Design the front half of a toy robot's right arm, rigid from shoulder to wrist, with a bulky armoured forearm. It closes against a rear half on the arm's middle plane. Take x outward along the shoulder axis from the torso's face, and z up from that axis. On the standing robot this axis rises 10° outward, so a pull straight down leans 10° from z, toward the torso. At (17, -9) the arm enters an oval hole of 17.7 x 14.5 mm in the shoulder's 2.4 mm wall, pointing back along a line that slopes 26°. Behind that wall there is an oval room of 21 x 18.4 mm. The wrist ends at (29.9, -72.5) and leans 7° outward. There it holds a hand with a neck of 12 x 8.4 mm and, 2.3 mm up, a flange of 19 x 14.4 mm. Two 0.8 mm leads run through to an LED in the hand. The rear half takes two 2.3 mm tapping screws. The hand's tip, 106 mm below the shoulder, may be pulled down with 90 N, and the toy falls on hard floors. Build rate is 100,000 a year.

The arm must be hollow for its leads and must trap the hand, so it is moulded in ABS and split along its length.

At the shoulder a half-oval neck of 17.6 x 14.4 mm carries a 20.6 x 18 mm flange, which can't pass the hole. The 90 N pull bends this neck with about 2.9 N m. With 2.4 mm walls the closed oval sees 2,900 / 326 = 9 MPa. The upper arm keeps 2.1 mm down to the elbow, and the forearm thins to 1.2 mm where it is up to 39 mm across.

The wrist ends in a 2.2 mm floor with a notch round the hand's neck. The hand's flange rests on that floor, so closing the arm holds it without glue.

Two 4.8 mm bosses stand inside the forearm. Each has a 4 mm spigot that locates the rear half and a 1.8 mm pilot for its screw. The armour is raised 0.9 mm, and its inside follows it to keep the wall even.

CAD program (CadQuery, mm):

```python
"""Right arm front.

Drawn like a left arm, with x outward from the torso's face, and mirrored at the end: in the result outward is -x.
The cap is the shoulder's shell, which closes round the arm's neck.
"""

import math
import cadquery as cq

WALL = 1.2
DRAFT = 1  # degrees, on walls
PIN_DRAFT = 0.6  # degrees, on ribs, bosses and bores
SHUT_DRAFT = 3  # degrees, where the halves of a mould shut on each other
SEAM = "XZ"  # where torso, head, arms and caps part
PILOT_D = 1.8
PILOT_FLOOR = 16  # depth of the screw holes from the seam
BOSS_D, SPIGOT_D, SPIGOT_H = 4.8, 4, 1.2
CAP_FACE_TILT = 26
CAP_FACE = (17, -1.2)  # x, z
SOCKET_DOWN = 7
SOCKET_H = 3.4
ARM_NECK, ARM_FLANGE, NECK_WALL = (8.8, 7.2), (10.3, 9), 2.4  # ovals that the cap closes round, and the wall of both there
ELBOW_WALL, DOME_STOUTER = 2.1, (0.9, 0.7, 0.1, 0, 0, 0)  # the upper arm's wall, and what the forearm's gains toward it, row by row
UPPER_ARM = [(16.7, -9, 8.2), (24.5, -29, 9)]  # x, z, radius; the elbow lies in the seam
FOREARM_X, FOREARM_LEAN, LEAN_Z = 29.5, 7, -69  # the claw's forearm leans outward, about its cuff
FOREARM = [(-24, 8.5), (-27.5, 13.2), (-34.5, 17.6), (-44, 19.5), (-55, 18.7), (-66, 15.6)]  # z, radius
CUFF_H, CUFF_PROUD = 6.5, 1.1
ARMOUR = [(17, -20), (17.5, -28), (20, -40.5), (33.7, -45.3), (35.4, -62), (53, -62), (53, -20)]
STUD_Z, STUD, STUD_DIP = -49.5, [(16, 6.6), (21.9, 5.9), (22.3, 4.4)], [(21, 0.5), (21.2, 3.6), (24, 4.6)]  # round boss on each side of a forearm
ARM_SCREWS = [(25.5, -36), (27.5, -52)]
WRIST = (6, 4.2)
WRIST_T = 2.2
WRIST_Z = FOREARM[-1][0] - CUFF_H


def slope(degrees):
    return math.tan(math.radians(degrees))


def oblong(u0, u1, v0, v1):
    return [(u0, v0), (u1, v0), (u1, v1), (u0, v1)]


def outline(corners, depth, grow=0):
    """The closed wire through the corners, moved outward by grow, at this depth from the seam."""
    points = [cq.Vector(u, v, 0) for u, v in corners]
    way = math.copysign(1, sum(a.cross(b).z for a, b in zip(points, points[1:] + points[:1])))
    moved = []
    for k, point in enumerate(points):
        a = (point - points[k - 1]).normalized()
        b = (points[(k + 1) % len(points)] - point).normalized()
        out = way * grow / (1 + a.dot(b))
        moved.append(cq.Vector(point.x + (a.y + b.y) * out, -depth, point.y - (a.x + b.x) * out))
    return cq.Wire.makePolygon(moved, close=True)


def prism(corners, start, end, draft=DRAFT, grow=0):
    """An outline drawn from start to end along the seam's normal, narrowing by the draft (widening, if that is negative)."""
    shrink = abs(end - start) * slope(draft)
    wires = [outline(corners, start, grow), outline(corners, end, grow - shrink)]
    return cq.Workplane(obj=cq.Solid.makeLoft(wires, True))


def turned(profile, origin, axis, seam=(0, 1, 0)):
    """A solid of revolution from (distance along the axis, radius) pairs."""
    out = cq.Vector(*seam)
    plane = cq.Plane(origin=origin, xDir=out, normal=out.cross(cq.Vector(*axis)))
    rim = [(0, profile[0][0]), *((r, s) for s, r in profile), (0, profile[-1][0])]
    return cq.Workplane(plane).polyline(rim).close().revolve(360, (0, 0), (0, 1))


def pin(profile, at, start=0):
    """A round post or hole along the seam's normal."""
    return turned(profile, (at[0], -start, at[1]), (0, -1, 0), (1, 0, 0))


def boss(at):
    """A post from the seam to the wall; the room that it is taken from trims it."""
    r = (BOSS_D - 0.05) / 2
    return pin([(-3, r), (45, r + 48 * slope(PIN_DRAFT))], at)


def spigot(at):
    return pin([(-SPIGOT_H, SPIGOT_D / 2 - 0.3), (0.3 - SPIGOT_H, SPIGOT_D / 2), (0.5, SPIGOT_D / 2)], at)


def pilot(at):
    """The hole for a tapping screw, with a lead-in."""
    deep, r = PILOT_FLOOR + SPIGOT_H, PILOT_D / 2 + 0.03
    return pin([(-0.1, r + 0.35), (0.3, r), (deep, r - deep * slope(PIN_DRAFT))], at, -SPIGOT_H)


def cap_face(out=0, down=0):
    """The slanted outer face of the left cap: x runs up it, z outward."""
    tilt = math.radians(CAP_FACE_TILT)
    up = cq.Vector(math.sin(tilt), 0, math.cos(tilt))
    normal = cq.Vector(math.cos(tilt), 0, -math.sin(tilt))
    origin = cq.Vector(CAP_FACE[0], 0, CAP_FACE[1]) + normal * out - up * down
    return cq.Plane(origin=origin, xDir=up, normal=normal)


def cap_oval(*levels):
    """A solid through ovals on the cap's face: (out, down, half height, depth)."""
    wires = []
    for out, down, half_height, depth in levels:
        face = cap_face(out, down)
        wires.append(cq.Wire.makeEllipse(half_height, depth, face.origin, face.zDir, face.xDir))
    return cq.Workplane(obj=cq.Solid.makeLoft(wires, True))


def face_slab(out0, out1):
    """What lies between two levels of the cap's face, with draft on both."""
    corners = [cap_face(out, down).origin for out, down in ((out0, -40), (out0, 70), (out1, 70), (out1, -40))]
    return prism([(p.x, p.z) for p in corners], -2, 25, PIN_DRAFT, 2 * slope(PIN_DRAFT))


def lean(part):
    """From the upright frame of a forearm to the shoulder's."""
    return part.rotate((FOREARM_X, 0, LEAN_Z), (FOREARM_X, 1, LEAN_Z), -FOREARM_LEAN)


def studs(profile):
    return [lean(turned(profile, (FOREARM_X, 0, STUD_Z), (way, 0, 0))) for way in (-1, 1)]


def forearm(grow):
    grows = [grow - more * (grow < 0) for more in DOME_STOUTER]
    points = [
        (r + g * out, z + g * up)
        for (z, r), g, out, up in zip(FOREARM, grows, (0.3, 0.9, 1.05, 1, 1, 1), (1, 0.5, 0.2, 0, 0, 0.2))
    ]
    return lean(
        cq.Workplane("YZ", origin=(FOREARM_X, 0, 0))
        .spline(points)
        .lineTo(0, points[-1][1])
        .lineTo(0, points[0][1] + 1.2)
        .close()
        .revolve(360, (0, 0), (0, 1))
    )


def arm_form(grow):
    (x0, z0, r0), (x1, z1, r1) = UPPER_ARM
    way, (z, r), end = cq.Vector(x1 - x0, 0, z1 - z0), FOREARM[-1], WRIST_Z
    stout = grow * ELBOW_WALL / WALL
    upper = turned([(-12, r0 - 0.5 + stout), (way.Length + 2 - stout, r1 + stout)], (x0, 0, z0), way.toTuple())
    upper = upper.intersect(face_slab(SOCKET_H + 0.03 - stout, 60))

    levels = [(SOCKET_H - NECK_WALL - 1 + 2 * grow, SOCKET_DOWN), (SOCKET_H + 0.6, SOCKET_DOWN)]
    if grow:
        levels.append((SOCKET_H + 0.6 - stout, SOCKET_DOWN - stout / 2))  # the bore bends into the arm
    neck = cap_oval(*[(*level, *(a + grow * NECK_WALL / WALL for a in ARM_NECK)) for level in levels])

    if grow:
        profile = [(z + 1, r + grow - 0.3), (end, r + grow - 0.3)]
    else:
        profile = [(z + 1, r - 0.3), (z, r + CUFF_PROUD), (end + 1, r + CUFF_PROUD), (end - 0.5, r - 0.4)]
    bounds = oblong(0, 2 * FOREARM_X, end - grow * (WRIST_T / WALL - 1), 0)
    cuff = turned(profile, (FOREARM_X, 0, 0), (0, 0, 1)).intersect(
        prism(bounds, -3, 42, PIN_DRAFT, grow + 3 * slope(PIN_DRAFT))
    )
    return upper.union(neck).union(forearm(grow)).union(lean(cuff))


def arm_notches():
    """What the seam leaves open: the seat of the hand, and the dip in each round boss."""
    seat = oblong(FOREARM_X - WRIST[0], FOREARM_X + WRIST[0], WRIST_Z - 2, WRIST_Z + WRIST_T + 1)
    return studs(STUD_DIP) + [lean(prism(seat, WRIST[1] + 0.05, -1, -SHUT_DRAFT))]


def armour(grow):
    return forearm(0.9 + grow).intersect(prism(ARMOUR, -1, 30, DRAFT, grow))


def arm_half():
    flange = cap_oval(*[(out, SOCKET_DOWN, *ARM_FLANGE) for out in (-SOCKET_H, SOCKET_H)])
    flange = flange.intersect(face_slab(SOCKET_H - 2 * NECK_WALL, SOCKET_H - NECK_WALL - 0.08))
    shell = arm_form(0).union(flange).union(armour(0))
    for stud in studs(STUD):
        shell = shell.union(stud)
    shell = shell.intersect(cq.Workplane(SEAM).rect(300, 300).extrude(60))

    room = arm_form(-WALL).union(armour(-WALL))
    for at in ARM_SCREWS:
        room = room.cut(boss(at))
    shell = shell.cut(room)
    for notch in arm_notches():
        shell = shell.cut(notch)
    for at in ARM_SCREWS:
        shell = shell.union(spigot(at))
    for at in ARM_SCREWS:
        shell = shell.cut(pilot(at))
    return shell


result = arm_half().mirror("YZ")
```
